We need a cross-piece that ties a robot's thigh plates to its tubular spine. There are two in each thigh, 70 mm apart, so 160 a year.

The datum is the point midway between the spine's two tubes, at the piece's mid-height. The tubes are 14 mm across and stand 9 mm to either side of it. The two thigh plates face each other 35 mm apart, evenly about the datum. Each is held by two M3 screws, 13 and 22 mm ahead of the tubes' centre line.

A motor unit 64 mm across lies between the plates. Its axis runs from plate to plate, 42 mm ahead of the tubes' centre line, and in the closer case 32 mm above or below the piece's mid-height. The piece must clear it.

The hip puts up to 21 N m into the spine. Over 70 mm that is a pair of 300 N forces, one at each piece. The tubes are bonded in, and the robot works indoors.

A 300 N load shared by four screws is light, so 6061 is enough, and a 6 mm thickness leaves 1.5 mm of metal on each side of an M3 thread. The profile is milled from plate and faced. The screw holes are then tapped right across in a jig, which lines up both sides.

The tube bores are 14.1 mm, leaving room for adhesive, with 1.45 mm of wall round the outside. From there two arms, each 6 mm wide, reach forward along the plates to take the screws. The space between them is cut away to save weight.

The arms end 26 mm ahead of the tubes. At the nearer edge, 29 mm from the motor's axis, the motor reaches to 28.5 mm ahead, so the piece stays clear.

CAD program (CadQuery, mm):

```python
"""Thigh clamp."""

import cadquery as cq

LEAD_IN = 0.3  # chamfer at the upper mouth of each tube bore
BOND = 0.1
BACK_Z = -33
COVER = 2
DRIVE_LENGTH = COVER - BACK_Z
TUBE_D = 14
TUBE_X = 9
TUBE_Y = 42
CLAMP_THICK = 6
CLAMP_SCREWS_Y = (20, 29)
CLAMP_FRONT = 16
THIGH_HALF = DRIVE_LENGTH / 2

TUBES = [(-TUBE_X, 0), (TUBE_X, 0)]

front = CLAMP_FRONT - TUBE_Y
back = THIGH_HALF - TUBE_X

clamp = (
    cq.Workplane("XY")
    .box(2 * THIGH_HALF, back - front, CLAMP_THICK)
    .translate((0, (front + back) / 2, 0))
    .edges("|Z and >Y")
    .fillet(THIGH_HALF - TUBE_X)
    .edges("|Z and <Y")
    .fillet(1)
)

clamp = (
    clamp.faces(">Z")
    .workplane(origin=(0, 0, 0))
    .pushPoints(TUBES)
    .hole(TUBE_D + BOND)
    .faces(">Z")
    .edges()
    .filter(lambda e: e.IsClosed())
    .chamfer(LEAD_IN)
)

pocket_front = front - 5
pocket_back = -TUBE_D / 2 - 3
pocket = (
    cq.Workplane("XY")
    .box(2 * (THIGH_HALF - 6), pocket_back - pocket_front, CLAMP_THICK)
    .translate((0, (pocket_front + pocket_back) / 2, 0))
    .edges("|Z")
    .fillet(3.5)
)

screws = (
    cq.Workplane("YZ")
    .pushPoints([(y - TUBE_Y, 0) for y in CLAMP_SCREWS_Y])
    .circle(3 / 2)
    .extrude(THIGH_HALF, both=True)
)

result = clamp.cut(pocket).cut(screws)
```
